A milling fixture has an upper plate that carries air cylinders over a base plate. Four posts join the two.

- Distance between the plates' facing surfaces: 105 mm, alike on all four posts so that the upper plate lies level.
- Each plate has a seat 18 mm in diameter and 3 mm deep on the post's axis, which centres the post.
- An M10 screw comes through each plate on the same axis. It reaches 16 mm past the base's surface and 11 mm past the upper plate's.
- Load: 200 N sideways from the cutter, shared by four, plus about 22 kg resting on them. Sway at the upper plate under 0.01 mm.
- Room: 34 mm in diameter. Under the upper plate, an air manifold ends 17 mm from one post's axis and a sensor box 17 mm from another's.
- Coolant and chips.
- 200 a year.

Stiffness and equal length matter here; strength hardly does. A 30 mm round of C45, taken as free at its top, bends 50 × 105³ / (3 × 210,000 × 39,760) = 0.002 mm under its share of the cut.

It is turned from bar. The two shoulders, 105 mm apart, are ground because they set the upper plate's level. A spigot at each end, 17.9 mm in diameter and 2.5 mm long, centres in the 18 mm seat and stops 0.5 mm short of its floor, so the shoulder always bears.

Both ends are tapped M10, 22 mm deep from the spigot's face. The screws engage 18.5 mm at the base and 13.5 mm at the top, both more than one diameter. Edges have 0.5 mm chamfers, and zinc plating keeps off rust from the coolant.

CAD program (CadQuery, mm):

```python
"""Pillar."""

import cadquery as cq

LEAD_IN = 0.5
PILLAR_D = 30
PILLAR_L = 105
SPIGOT_SEAT_D = 18
SPIGOT_H = 2.5
SPIGOT_PLAY = 0.1
PILLAR_THREAD = 22
G18 = 9.73  # G1/8 to ISO 228
PITCH = {3: 0.5, 4: 0.7, 5: 0.8, 6: 1, 8: 1.25, 10: 1.5, G18: 0.907}
TAP_DRILL = {3: 2.5, 4: 3.3, 5: 4.2, 6: 5, 10: 8.5, G18: 8.8}
DRILL_PAST = 4  # pitches of drilled hole under a blind thread


def drilled_depth(size, thread):
    return round(thread + DRILL_PAST * PITCH[size], 1)


def tapped_hole(workplane, size, thread):
    return workplane.cboreHole(TAP_DRILL[size], size, thread, drilled_depth(size, thread))


spigots = (
    cq.Workplane("XY", origin=(0, 0, -SPIGOT_H))
    .circle((SPIGOT_SEAT_D - SPIGOT_PLAY) / 2)
    .extrude(PILLAR_L + 2 * SPIGOT_H)
    .edges("%CIRCLE")
    .chamfer(LEAD_IN)
)

pillar = (
    cq.Workplane("XY")
    .circle(PILLAR_D / 2)
    .extrude(PILLAR_L)
    .edges("%CIRCLE")
    .chamfer(LEAD_IN)
    .union(spigots)
)
pillar = tapped_hole(pillar.faces("<Z").workplane(), 10, PILLAR_THREAD)
pillar = tapped_hole(pillar.faces(">Z").workplane(), 10, PILLAR_THREAD)

result = pillar
```
